The lower half of a servo motor's power outlet: it carries three live pins out of the aluminium housing and receives the lead's plug. Datum: centre of the housing's flat seat; y toward the flange, z up.
- Housing slot for the pins: 19 x 7.5, centred at y = -7.
- Pins: 1 mm, at x = -6, 0 and 6, y = -6.3, tops at z = 5.9. Their feet bend rearward at z = -9.4 and end at y = -9.9, soldered in the motor's connection board. 310 V, 9.5 A peak.
- Plug: 16.4 x 4.4 with two rear corners cut by 1.2, lower face at z = 1.7, over the pins.
- Earth terminal on bare metal: screw at (9, 0.5), ring 5.7 wide, barrel reaching 9 mm toward -x.
- A 2 mm pin stands 1.7 proud at (0, 7).
- Cap above: 34 x 33.5 outside, its room 24 x 24 with corners cut by 2.7.
- M2 screws through both, on 28 x 29.
- Seal to IP67 below; up to 95 °C. 100,000 a year.

Live pins have to cross a metal wall, so insulation comes first. The base is moulded round the three pins in glass-filled PA6 of V0 grade. A collar 1.9 mm deep sits in the housing's slot with 0.1 mm of play. About 2.5 mm separates each pin from the metal.

- **Shroud:** it stands to z = 6.9, 1 mm above the pins, with 0.2 mm of play round the plug. The plug is guided before a pin enters, and the cut corners let it in one way only.
- **Window:** 17 x 6.4 mm, right through, so the earth terminal lies on bare aluminium.
- **Lip:** 1.2 mm high, 0.15 mm inside the cap's room on each side; it locates the cap.
- **Floor:** sunk to 1.4 mm, which lets the plug sit low. A hole clears the proud pin.
- **Underside:** a groove 1.8 x 1 mm for a gasket, inside the four screw holes.

The tool parts on the underside, and one slide closes over the pins' feet.

CAD program (build123d, mm):

```python
"""Power base, built on the brief's datum.

SEAT_Y and PHASE_PAD_Y are heights above the motor's axis; names ending in _Z are distances behind its flange face.
"""

import math
from functools import cache
from build123d import *

SEAT_Y = 29  # milled seat of the power outlet
OUTLET_Z = 57  # middle of the power outlet
PIN_SLOT = (19, 7.5)  # way of the phase pins
PIN_SLOT_Z = 64
EARTH_Z = 56.5
M2_CLEAR = 2.3
POWER_W, POWER_L, POWER_CORNER = 34, 33.5, 2
POWER_SCREWS = (28, 29)
BASE_T, BASE_FLOOR = 3.2, 1.4
BASE_LIP = (1, 1.2)  # thickness, height
COLLAR_L, COLLAR_PLAY = 1.9, 0.2  # fills the housing's slot, and carries the phase pins
PHASE_PIN_D, PHASE_PIN_BEND = 1, 1.3
PHASE_PITCH, PHASE_PIN_Z, PHASE_PIN_TOP = 6, 63.3, 5.9  # the top is counted from the seat
SHROUD_T, SHROUD_TOP, SHROUD_PLAY = 1, 6.9, 0.2  # round the pins; it guides the insert before they enter
INSERT = (16.4, 4.4, 1.2)
EARTH_WINDOW = (17, 6.4)
POWER_LEAN = 6.5
POWER_ROOM = (24, 24, 2.7)  # width, length, cut corner
POWER_GASKET = (28, 28, 3.9)  # middle line: width, length, cut corner
POWER_GROOVE = (1.8, 1)
DRAFT = 1  # mouldings
GROOVE_FILLET = 0.3
STATOR_SHEET, STATOR_SHEETS = 0.35, 100
STACK_L = STATOR_SHEET * STATOR_SHEETS  # bonded under a gauge to +-0.2
STACK_Z = 20
STACK_END = STACK_Z + STACK_L
GUIDE_PIN_D = 2
GUIDE_PIN_Z = 50
INSULATOR_H = 7
PIN_CHAMFER = 0.15
STANDOFF_H = 2.3
RING_BOARD_T = 1.6
RING_BOARD_Z = STACK_END + INSULATOR_H + STANDOFF_H
PHASE_PAD_Y = 19.6
BOTTOM = (Align.CENTER, Align.CENTER, Align.MIN)


def slope(angle):
    return math.tan(math.radians(angle))


def corners(width, length):
    return [(i * width / 2, j * length / 2) for i, j in ((1, 1), (-1, 1), (-1, -1), (1, -1))]


def octagon(width, length, corner, grow=0.0, z=0.0):
    """A rectangle with cut corners, grown evenly all round."""
    with BuildSketch(Plane.XY.offset(z)) as sketch:
        Rectangle(width + 2 * grow, length + 2 * grow)
        chamfer(sketch.vertices(), corner + grow * (2 - math.sqrt(2)))
    return sketch.sketch


def frame(middle, width, z=0.0):
    """A band along the middle line of a gasket."""
    return octagon(*middle, width / 2, z) - octagon(*middle, -width / 2, z)


def gasket_groove(middle, size):
    """The room of a gasket, open toward -z."""
    with BuildPart() as groove:
        extrude(frame(middle, size[0]), amount=size[1])
        fillet(groove.edges().group_by(Axis.Z)[-1], GROOVE_FILLET)
    return groove.part


def screw_holes(spacing, diameter, height):
    """Cored holes at the four corners, with the draft of their pins."""
    with BuildPart() as holes:
        with Locations(*corners(*spacing)):
            Cone(diameter / 2, diameter / 2 + height * slope(DRAFT / 2), height, align=BOTTOM)
    return holes.part


PHASE_XS = (-PHASE_PITCH, 0, PHASE_PITCH)  # V, U, W
PHASE_PIN_Y = OUTLET_Z - PHASE_PIN_Z  # on the seat


def insert_plan(grow=0.0, y=0.0, z=0.0):
    """A rectangle whose rear corners are cut, grown evenly all round."""
    width, length, corner = INSERT
    with BuildSketch(Plane((0, y, z))) as sketch:
        Rectangle(width + 2 * grow, length + 2 * grow)
        chamfer(sketch.vertices().group_by(Axis.Y)[0], corner + grow * (2 - math.sqrt(2)))
    return sketch.sketch


@cache
def power_base_cavity():
    """The socket of the power outlet, without the room of the phase pins that it is moulded round."""
    lip_t, lip_h = BASE_LIP
    with BuildPart() as base:
        with BuildSketch():
            RectangleRounded(POWER_W, POWER_L, POWER_CORNER)
        extrude(amount=BASE_T, taper=DRAFT)
        # lip that locates the cap, round a sunken floor
        extrude(octagon(*POWER_ROOM, -0.15, BASE_T), amount=lip_h, taper=POWER_LEAN)
        extrude(octagon(*POWER_ROOM, -0.15 - lip_t - 0.1, BASE_T + lip_h), amount=BASE_FLOOR - BASE_T - lip_h, taper=DRAFT, mode=Mode.SUBTRACT)
        fillet(base.edges().filter_by_position(Axis.Z, BASE_FLOOR - 0.01, BASE_FLOOR + 0.01), GROOVE_FILLET)
        # collar in the housing's slot, and the shroud above it
        with BuildSketch():
            with Locations((0, OUTLET_Z - PIN_SLOT_Z)):
                SlotOverall(PIN_SLOT[0] - COLLAR_PLAY, PIN_SLOT[1] - COLLAR_PLAY)
        extrude(amount=-COLLAR_L, taper=DRAFT)
        extrude(insert_plan(SHROUD_PLAY + SHROUD_T, PHASE_PIN_Y, BASE_FLOOR), amount=SHROUD_TOP - BASE_FLOOR, taper=DRAFT / 2)
        fillet(base.edges(Select.LAST).filter_by_position(Axis.Z, BASE_FLOOR - 0.01, BASE_FLOOR + 0.01), GROOVE_FILLET)
        extrude(insert_plan(SHROUD_PLAY + 0.05, PHASE_PIN_Y, SHROUD_TOP), amount=BASE_FLOOR - SHROUD_TOP, taper=DRAFT / 2, mode=Mode.SUBTRACT)
        # window for the earth screw and its terminal, and a hole round the stator's pin
        with BuildSketch():
            with Locations((POWER_ROOM[0] / 2 - EARTH_WINDOW[0] / 2, OUTLET_Z - EARTH_Z)):
                RectangleRounded(*EARTH_WINDOW, 0.5)
        extrude(amount=BASE_T + lip_h, taper=-DRAFT, mode=Mode.SUBTRACT)
        with Locations((0, OUTLET_Z - GUIDE_PIN_Z)):
            Cone(GUIDE_PIN_D / 2 + 0.35, GUIDE_PIN_D / 2 + 0.4, BASE_FLOOR, align=BOTTOM, mode=Mode.SUBTRACT)
        add(gasket_groove(POWER_GASKET, POWER_GROOVE), mode=Mode.SUBTRACT)
        add(screw_holes(POWER_SCREWS, M2_CLEAR, BASE_T), mode=Mode.SUBTRACT)
    return base.part


PHASE_PIN_DROP = SEAT_Y - PHASE_PAD_Y
PHASE_PIN_LEG = RING_BOARD_Z + RING_BOARD_T + 1 - PHASE_PIN_Z


def make_phase_pin():
    """It stands on the z axis, with z = 0 at the seat; its foot points rearward, through the connection board."""
    with BuildPart() as pin:
        with BuildLine() as path:
            FilletPolyline((0, 0, PHASE_PIN_TOP), (0, 0, -PHASE_PIN_DROP), (0, -PHASE_PIN_LEG, -PHASE_PIN_DROP), radius=PHASE_PIN_BEND)
        with BuildSketch(Plane.XY.offset(PHASE_PIN_TOP)):
            Circle(PHASE_PIN_D / 2)
        sweep(path=path.line)
        chamfer([end.edge() for end in pin.faces().filter_by(GeomType.PLANE)], PIN_CHAMFER)
    return pin.part


def phase_pins():
    with BuildPart() as pins:
        with Locations(*[(x, PHASE_PIN_Y) for x in PHASE_XS]):
            add(make_phase_pin())
    return pins.part


with BuildPart() as base:
    add(power_base_cavity())
    add(phase_pins(), mode=Mode.SUBTRACT)

result = base.part
```
